Behind the reducer of a 62 mm robot joint drive sits the body that holds its motor; 1,000 are needed a year. Measured back from the face on the reducer's 62 mm flange: six M3 screws on a 56 mm circle reach in 6.5 mm; the reducer's 49.96 mm pilot enters 16.5 mm; the stator's iron, 49.94 mm across, lies from 19.2 to 29.2 mm, and its rear windings, up to 48 mm across, need room to 34 mm; a 6801 bearing (21 x 5 mm) lies from 29.5 to 34.5 mm; a 30 mm disc turns from 35.8 to 36.9 mm; and a circuit board seats at 39 mm, under three M2.5 screws on a 39 mm circle that reach in 4 mm. In angle, each M2.5 screw lies midway between two M3 screws. Motor leads pass 17.2 mm from the axis and midway between two M2.5 screws, a cap of 59 mm bore slides on from behind with its rim at 33.8 mm, and the whole must enter a 63 mm bore and take 0.8 N m from the stator.

Nearly everything here is round and shares one axis, so I turn it from 6061, which also leads the motor's heat away, and mill the rest. One 50 mm bore takes both the reducer's pilot and the stator. It ends at 29.2 mm in a ledge 0.7 mm wide, on which the iron stops. Glue fills the 0.03 mm gap round the iron and takes the torque: 0.8 N m is 32 N at the bore's wall, or 0.02 MPa over the iron's 10 mm, which is little for a retaining compound.

Behind the ledge a ring-shaped room for the windings is milled to 34 mm, leaving a 1.5 mm web. The bearing sits in a 24 mm boss in the middle; its seat is bored to 20.99 mm for a light press.

The outer wall is 6 mm, which leaves 1.5 mm on each side of the M3 threads. Three posts, 6.6 mm across and 3.5 mm high, carry the board and clear the turning disc by 1.2 mm. Their threads run through the web, 5 mm in all, so the screws stop 1 mm short of the windings' room. A 6 mm hole passes the leads, and a 58.8 mm step centres the cap.

The model, in OpenSCAD:

```openscad
/* Drive housing 62. The reducer's output looks toward +z. z = 0 is the front of its 3 mm flange, so a depth d in the brief lies at z = -3 - d. */

$fn = 96;
eps = 0.01;

bearing = [12, 21, 5];  // 6801: bore, outside, width
RACE_PRESS = 0.01;
LEAD_IN = 0.4;
END_GAP = 0.3;

// Levels are depths under the flange's seat.
plate = 6;
flange = 3;
gear = 19.5;
stack = 10;
end_turns = [2.4, 4.5];
web = 1.5;
board_circle = [3, 39, 60];  // count, diameter, start angle
board_screw = [2.5, 12];     // thread, length
case_screw = [3, 12];
case_pitch = 0.5;
cap_wall = 1.5;
leads = [17.2, 120];         // radius, angle
lead_way = 6;

iron = gear + END_GAP + end_turns[0];
bulkhead = iron + stack + end_turns[1] + END_GAP;
back = bulkhead + web;
posts = back + 3.5;

outside = 62;
stator = 50;
case_count = 6;

// A section whose corners [r, z, c] are chamfered by c.
function broken(section) = let (n = len(section)) [
    for (k = [0 : n - 1])
        let (corner = section[k], here = [corner[0], corner[1]])
        each (len(corner) < 3 ? [here] : [
            for (other = [section[(k + n - 1) % n], section[(k + 1) % n]])
                let (side = [other[0], other[1]] - here)
                here + side * corner[2] / norm(side)
        ])
];

module circle_of(count, diameter, start = 0) {
    for (k = [0 : count - 1])
        rotate(start + 360 * k / count)
            translate([diameter / 2, 0])
                children();
}

module hole(diameter, top, bottom) {
    translate([0, 0, bottom])
        cylinder(d = diameter, h = top - bottom);
}

module case_screw_holes() {
    level = plate - case_screw[0] - 0.5;
    end = level - case_screw[1] - 2 * case_pitch;
    circle_of(case_count, (outside + stator) / 2, 180 / case_count) {
        union() {
            hole(case_screw[0], -flange + eps, end);
            hole(case_screw[0] - case_pitch, end + eps, end - 2 * case_pitch);
        }
    }
}

module cap_screw_holes() {
    circle_of(board_circle[0], board_circle[1], board_circle[2])
        hole(board_screw[0], -bulkhead + eps, -posts - eps);
}

// As turned: the stator's iron stops on the floor, in which the room for its end turns is then milled.
module housing_blank() {
    r = outside / 2;
    bore = stator / 2;
    race = (bearing[1] - RACE_PRESS) / 2;
    pilot = r - cap_wall - 0.1;
    ledge = -iron - stack;
    rotate_extrude($fn = 192)
        polygon(broken([
            [race - 1, -posts], [pilot, -posts], [pilot, 2 - back],
            [r, 2 - back, LEAD_IN], [r, -flange, LEAD_IN], [bore, -flange, LEAD_IN],
            [bore, ledge], [bore - 2, ledge], [bore - 2, ledge - 0.5],
            [race, ledge - 0.5, 0.3], [race, 1 - back], [race - 1, 1 - back]
        ]));
}

module post_discs() {
    circle_of(board_circle[0], board_circle[1], board_circle[2])
        circle(d = 2 * board_screw[0] + 1.6);
}

difference() {
    housing_blank();

    // room around the posts
    translate([0, 0, -posts - eps])
        linear_extrude(posts - back + eps)
            difference() {
                circle(d = outside + 4);
                post_discs();
            }

    // room for the end turns
    translate([0, 0, -bulkhead])
        linear_extrude(bulkhead - iron)
            difference() {
                circle(d = stator - 1.4, $fn = 192);
                circle(d = bearing[1] + 2 * web, $fn = 192);
            }

    // way for the leads
    rotate(leads[1])
        translate([leads[0], 0])
            hole(lead_way, -bulkhead + eps, -back - eps);

    case_screw_holes();
    cap_screw_holes();
}
```
